Four of these hold up a country-style dining table, whose top has its underside 737 mm above the floor and its edges 97.5 mm from the leg's axis. Two aprons, 21 mm thick and 90 mm deep, butt at right angles on adjacent sides of the leg, 47.5 mm from its axis, with their inner faces 21.5 mm outward of it; across the corner between them runs a 21 mm thick, 66 mm deep brace at 45°, its near face 43.6 mm from the axis, with a 10 mm hole 40 mm below the top. Through that hole the leg must be drawn tight against both aprons, and released again with one hand tool; it carries 435 N down, indoors, and 1,200 are needed a year.

The aprons need flat, square faces, and the style suggests turning, so I turn a 95 mm maple square and leave its upper 150 mm square. Below come beads, a tapering shaft and a ring, all painted black.

The block's inner corner would reach 67 mm from the axis and strike the brace at 43.6. I mill a flat there at 38 mm, 100 mm long. The 5.6 mm gap lets the leg pull up on the aprons and never on the brace.

A 6 mm hole, 53 mm deep and square to the flat, takes 50 mm of an M8 hanger bolt. A nut behind the brace does the rest.

The foot ends 50 mm across. At 435 N it presses on the floor with only 0.2 MPa. Its 8 mm centre hole serves the lathe.

CAD program (FreeCAD, mm):

```python
"""Leg, drawn upside down: z runs from the underside of the table's top, at 0, to the sole of the foot."""

import math

import FreeCAD as App
import Part
from FreeCAD import Vector

HEIGHT = 762
EDGE_R = 6
TOP_T = 25
LEG_W = 95
BLOCK_H = 150
LEG_L = HEIGHT - TOP_T
RING_R, RING_Z = 43.5, 648
TURNING = [  # radius, height, blend
    (LEG_W / 2, BLOCK_H, 0), (41, BLOCK_H, 3), (41, 158, 3), (45, 164, 6), (45, 174, 5), (38, 180, 3),  # small bead
    (38, 186, 3), (46, 195, 8), (46, 214, 8), (37, 222, 4),  # large bead
    (45, 290, 350), (41, 430, 1500), (32, 580, 120), (34, 606, 12),  # shaft
    (RING_R, 622, 8), (RING_R, RING_Z, EDGE_R), (34, RING_Z, 3),  # ring
    (34, 659, 3), (31, 663, 3), (25, LEG_L, 0)]  # foot
FOOT_HOLE, FOOT_HOLE_DEPTH = 8, 12
FLAT_AT, FLAT_H = 38, 100  # flat on the inner corner, clear of the brace
BOLT_Z = 40
BOLT_IN = 50
BOLT_PILOT = 6
BOLT_PILOT_DEPTH = BOLT_IN + 3
DIAGONAL = -45  # on a leg: y toward the table's corner


def turning():
    """The turned outline of a leg, as radius and height."""
    edges = []
    last = Vector(0, 0, BLOCK_H)
    for before, (r, z, blend), after in zip(TURNING, TURNING[1:], TURNING[2:]):
        corner = Vector(r, 0, z)
        back = (Vector(before[0], 0, before[1]) - corner).normalize()
        ahead = (Vector(after[0], 0, after[1]) - corner).normalize()
        half = back.getAngle(ahead) / 2
        reach = blend / math.tan(half)  # corner to the ends of its blend
        start, end = corner + back * reach, corner + ahead * reach
        middle = corner + (back + ahead).normalize() * (blend / math.sin(half) - blend)
        edges.append(Part.LineSegment(last, start).toShape())
        edges.append(Part.Arc(start, middle, end).toShape())
        last = end
    for point in (Vector(TURNING[-1][0], 0, LEG_L), Vector(0, 0, LEG_L), Vector(0, 0, BLOCK_H)):
        edges.append(Part.LineSegment(last, point).toShape())
        last = point
    return Part.Wire(edges)


flat = Part.makeBox(LEG_W, LEG_W, FLAT_H, Vector(-LEG_W / 2, -FLAT_AT - LEG_W, 0))
flat.rotate(Vector(0, 0, 0), Vector(0, 0, 1), DIAGONAL)

bolt_pilot = Part.makeCylinder(BOLT_PILOT / 2, BOLT_PILOT_DEPTH, Vector(0, -FLAT_AT, BOLT_Z), Vector(0, 1, 0))
bolt_pilot.rotate(Vector(0, 0, 0), Vector(0, 0, 1), DIAGONAL)

foot_hole = Part.makeCylinder(FOOT_HOLE / 2, FOOT_HOLE_DEPTH, Vector(0, 0, LEG_L - FOOT_HOLE_DEPTH))

turned = Part.Face(turning()).revolve(Vector(0, 0, 0), Vector(0, 0, 1), 360)
block = Part.makeBox(LEG_W, LEG_W, BLOCK_H, Vector(-LEG_W / 2, -LEG_W / 2, 0))

result = turned.fuse(block).cut(flat).cut(bolt_pilot).cut(foot_hole)
Part.show(result)
```
